Here the high-pressure hose leaves a washer's pump. The fitting screws into an aluminium block; depths are from the block's face.

The bore has an M20 x 1 thread to 17.5 mm, then is 18 mm wide to a depth of 32 and 17 mm beyond. A brass venturi ends at 34 mm, and the fitting must keep it in place. At 28.5 mm a 5.5 mm side port has to feel the pressure of the water leaving. An O-ring of 15.5 x 1.5 mm is available to seal toward the thread.

Outside, the hose has an M22 x 1.5 nut and a 14 mm spigot, 10 mm long, with its own ring. Users change hoses by hand; the fitting itself must stay put and take a spanner.

Pressure reaches 200 bar. Tap water, detergent, 20,000 pieces a year.

The M22 thread suggests the stock: hexagon bar, 22 mm across flats, gives both the thread's full diameter and the spanner's hexagon. C360 brass turns fast and stands water and detergent.

A shoulder 34 mm from the inner end seats on the block, so that end just meets the venturi and holds it in. A groove 4 mm wide lies at the side port. Cross holes of 2 mm join it to the 7 mm bore, so the port feels the outlet's pressure however the fitting is turned.

The ring sits further out, on a 17.94 mm land in the 18 mm bore. The nose before it is 1 mm slimmer and goes in freely.

At 200 bar the water pushes outward on 18 mm with 5.1 kN. Over 12 mm of M20 thread that is about 14 MPa in shear.

The hose's socket is 14 mm wide and 11 mm deep, with a 30 degree lead-in for its ring. Both threads end in relief grooves.

The model, in CadQuery:

```python
"""Outlet fitting. z runs outward from its inner end; the block's face is at z = 34."""

from math import cos, radians, tan
import cadquery as cq

LEAD, LEAD_ANGLE = 0.45, 30  # a side, at every bore that a seal enters
SEAT_D = 16
FIT = SEAT_D - 0.06
M22, SPIGOT_BORE, SPIGOT_DEPTH = 22, 14, 11  # M22 x 1.5 hose and wand joint with a 14 mm spigot

# (diameter, z) corners
outside = [(16, 0), (FIT + 1, 0.8), (FIT + 1, 7.5), (FIT + 2, 8.3), (FIT + 2, 18), (20, 19), (20, 34), (26, 34), (26, 40), (M22, 40), (M22, 53), (M22 - 2, 54)]
bores = [(7, 0, 54), (SPIGOT_BORE, 54 - SPIGOT_DEPTH, 54)]  # diameter, start, end
grooves = [(5.5, 4, 14), (11, 2, 15.7), (32.5, 3, 18.4), (41.5, 3, 19.7)]  # z, width, root diameter
cross = [(2, 5.5)]  # diameter, z
hexagon = 22  # across flats

low, high = outside[0][1], outside[-1][1]


def revolved(points):
    """A solid of revolution about z from (diameter, z) corners."""
    return (
        cq.Workplane("XZ")
        .polyline([(d / 2, z) for d, z in points])
        .close()
        .revolve(360, (0, 0, 0), (0, 1, 0))
    )


piece = revolved([(0, low), *outside, (0, high)])
piece = piece.intersect(
    cq.Workplane("XY", origin=(0, 0, low))
    .polygon(6, (hexagon + 0.02) / cos(radians(30)))
    .extrude(high - low)
)

for z, width, root in grooves:
    piece = piece.cut(
        cq.Workplane("XY", origin=(0, 0, z - width / 2))
        .circle(20)
        .circle(root / 2)
        .extrude(width)
    )

for d, start, end in bores:
    piece = piece.cut(
        cq.Workplane("XY", origin=(0, 0, start)).circle(d / 2).extrude(end - start)
    )

# The cone at the mouth of the spigot bore
lead_end = high - 2 * LEAD / tan(radians(LEAD_ANGLE))
piece = piece.cut(
    revolved([
        (0, lead_end),
        (SPIGOT_BORE - 2 * LEAD, lead_end),
        (SPIGOT_BORE + 2 * LEAD, high),
        (0, high),
    ])
)

for d, z in cross:
    piece = piece.cut(
        cq.Workplane("XZ", origin=(0, 0, z)).circle(d / 2).extrude(20, both=True)
    )

result = piece
```
